A closure is needed for the base end of a hydraulic cylinder's tube on a log splitter, 5,000 a year. The tube is weldable steel, 114.3 mm outside. Taking its end as the datum, it is bored 104 mm for the first 12 mm and 101.6 mm beyond that. The piston stops against the closure's inner face, 20 mm inside the tube. On the outer face, 3 mm outside the tube, stand two plates, each 55 × 10 mm in section and 22 mm apart, welded on with 6 mm fillets. They take the cylinder's whole load to a pin. Oil at 241 bar pushes the closure outward with 195 kN, and on the return stroke the plates pull on it with 158 kN. The joint with the tube must be tight and permanent.

The faces fix the thickness at 23 mm. The pull on the plates bends it most: as a disc held at its rim, with the load over a 50 mm circle, it sees about 270 MPa. S355 welds well, and in bar over 100 mm thick it yields at 295, some 9% above that, so I turn the cap from S355 bar.

A 103.8 mm rim drops into the tube's 104 mm seat and rests on its shoulder, so the cap finds its own depth. Beyond the shoulder a 101.0 mm spigot reaches 8 mm into the bore and backs the root of the weld.

The rim is bevelled at 40 degrees over 13.5 mm, which makes the weld groove. It leaves a 1.5 mm land for the root pass to melt. The outer face is then still 81 mm across. The plates' far corners lie 34.6 mm from the centre, so their 6 mm fillets just fit on it.

The model, in FreeCAD:

```python
"""Base cap. Z runs into the tube from the cap's outer face, which lies 3 mm outside the tube's end."""

from math import radians, tan
import FreeCAD as App
import Part
from FreeCAD import Vector

BORE = 101.6
EDGE = 0.5  # broken edges
CAP_T = 23
CAP_PROUD = 3
CAP_SEAT_D = 104
CAP_SEAT_L = 12
CAP_D = CAP_SEAT_D - 0.2
CAP_SPIGOT_D = BORE - 0.6
CAP_RIM = CAP_PROUD + CAP_SEAT_L  # from the outer face to the shoulder
CAP_LAND = 1.5  # melted by the root pass
CAP_BEVEL = (CAP_RIM - CAP_LAND) * tan(radians(40))  # width of the weld groove

r, spigot = CAP_D / 2, CAP_SPIGOT_D / 2
cap = Part.makeCone(r - CAP_BEVEL, r, CAP_RIM - CAP_LAND).multiFuse([
    Part.makeCylinder(r, CAP_LAND, Vector(0, 0, CAP_RIM - CAP_LAND)),
    Part.makeCylinder(spigot, CAP_T - EDGE - CAP_RIM, Vector(0, 0, CAP_RIM)),
    Part.makeCone(spigot, spigot - EDGE, EDGE, Vector(0, 0, CAP_T - EDGE)),
]).removeSplitter()

result = cap
Part.show(result)
```
